This arbor passes the drive from one wheel to the next in a small watch movement. It turns eight times an hour and must run for years on a drop of oil. Heights count from the main plate's underside, in mm.

- It runs in two jewels with 0.14 holes, each 0.28 long. Their inner faces lie at 0.80 and 3.70. Total end play 0.02 to 0.08.
- A 64-tooth brass wheel of module 0.08 drives it at eight times its own speed. Centre distance 2.88; the wheel lies from 2.75 to 2.90.
- It carries a brass wheel 0.15 thick with a 0.50 bore, whose underside must sit at 3.10. The wheel must not slip.
- Torque about 0.07 N·mm.
- It stands in a pocket 2.0 across.
- 20,000 a year.

Eight leaves of module 0.08 give the ratio of 8:1 and the centre distance of 0.08 × (64 + 8)/2 = 2.88 mm. They are 0.74 mm across the tips and run from 1.0 mm up to the carried wheel at 3.10 mm.

Above that the leaves are turned down to 0.53 mm. These stubs press into the wheel's 0.50 mm bore and bite into the brass, so the wheel can't slip. The full leaves below form its shoulder.

The pivots are 0.13 mm across, with 0.01 mm of play in the jewels, and 0.28 mm long. Their shoulders stand 2.85 mm apart between jewels 2.90 mm apart, which sets 0.05 mm of end play. The 0.36 mm necks lie just inside the corners of the leaves' roots, which are 0.37 mm across. The root floors between these corners are straight and only 0.355 mm apart at their middles, so the broach leaves eight flats about 0.002 mm deep on each neck. Nothing runs on the necks, so the flats do no harm.

The pinion is turned from stainless 420 wire, its leaves are broached, and it is then hardened and polished. Rounded pivot ends help it into the jewels.

The model, in CadQuery:

```python
"""Third pinion."""

from math import cos, degrees, radians, sin
import cadquery as cq


def polar(r, angle):
    return r * cos(radians(angle)), r * sin(radians(angle))


PLAY, FINE = 0.04, 0.01  # both on the diameter: what the blank has over the leaves' tips, so that it doesn't trim them; running fit in jewels, with a drop of watch oil
TIGHT = 0.03
SHAKE, LEAD = 0.025, 0.04  # end play, at each end of an arbor; rounding of the pivots' ends
RIM = 4.5
FLOOR = 0.8
CEILING = 3.7
BARREL_Z = 1
THIRD_Z = 3.1
SECOND_MESH = (0.08, 64, 8)
LEAF_TOOTH = (1.05, 0.6, 1.7, 0.7, 0.3)
JEWEL = (0.9, 0.14)
THIN = 0.15
PIVOT_L = 0.28
NECK_D = 0.36
WHEEL_BORE = 0.5


def arbor(jewel, neck, steps, top=CEILING):
    """Steps (diameter, from, to) of an arbor with a pivot at each end; steps lists (diameter, to) between them."""
    low, high = FLOOR + SHAKE, top - SHAKE
    return stack(low - PIVOT_L, [(jewel[1] - FINE, low), *steps, (neck, high), (jewel[1] - FINE, high + PIVOT_L)])


def stack(z, steps):
    """Steps (diameter, from, to), one on the other from z."""
    return [(d, start, end) for (d, end), start in zip(steps, [z] + [end for _, end in steps])]


def tip_d(module, count, form):
    return module * (count + 2 * form[1])


def leaves_d(mesh):
    return tip_d(mesh[0], mesh[2], LEAF_TOOTH)


THIRD_PINION = arbor(JEWEL, NECK_D, [(NECK_D, BARREL_Z), (leaves_d(SECOND_MESH), THIRD_Z), (WHEEL_BORE + TIGHT, THIRD_Z + THIN)])


def turned(steps, nose):
    corners = [(d / 2, z) for d, *ends in steps for z in ends]
    return (
        cq.Workplane("XZ")
        .polyline([(0, steps[0][1]), *corners, (0, steps[-1][2])])
        .close()
        .revolve(360, (0, 0, 0), (0, 1, 0))
        .faces("<Z or >Z")
        .edges()
        .fillet(nose)
    )


def teeth(module, count, form):
    """Watch teeth: radial flanks under an ogive."""
    thick, addendum, dedendum, ogive, land = (module * size for size in form)
    r = module * count / 2
    half, tip = degrees(thick / 2 / r), degrees(land / 2 / r)
    pitch = 360 / count
    wheel = cq.Workplane("XY").moveTo(*polar(r, -half))
    for i in range(count):
        turn = i * pitch
        wheel = (
            wheel.radiusArc(polar(r + addendum, turn - tip), -ogive)
            .lineTo(*polar(r + addendum, turn + tip))
            .radiusArc(polar(r, turn + half), -ogive)
            .lineTo(*polar(r - dedendum, turn + half))
            .lineTo(*polar(r - dedendum, turn + pitch - half))
        )
        if i < count - 1:
            wheel = wheel.lineTo(*polar(r, turn + pitch - half))
    return wheel.close()


mesh = SECOND_MESH
steps = THIRD_PINION

blank = turned([(d + PLAY * (d == leaves_d(mesh)), *ends) for d, *ends in steps], nose=LEAD)
pinion = teeth(mesh[0], mesh[2], LEAF_TOOTH).extrude(RIM).intersect(blank)

result = pinion
```
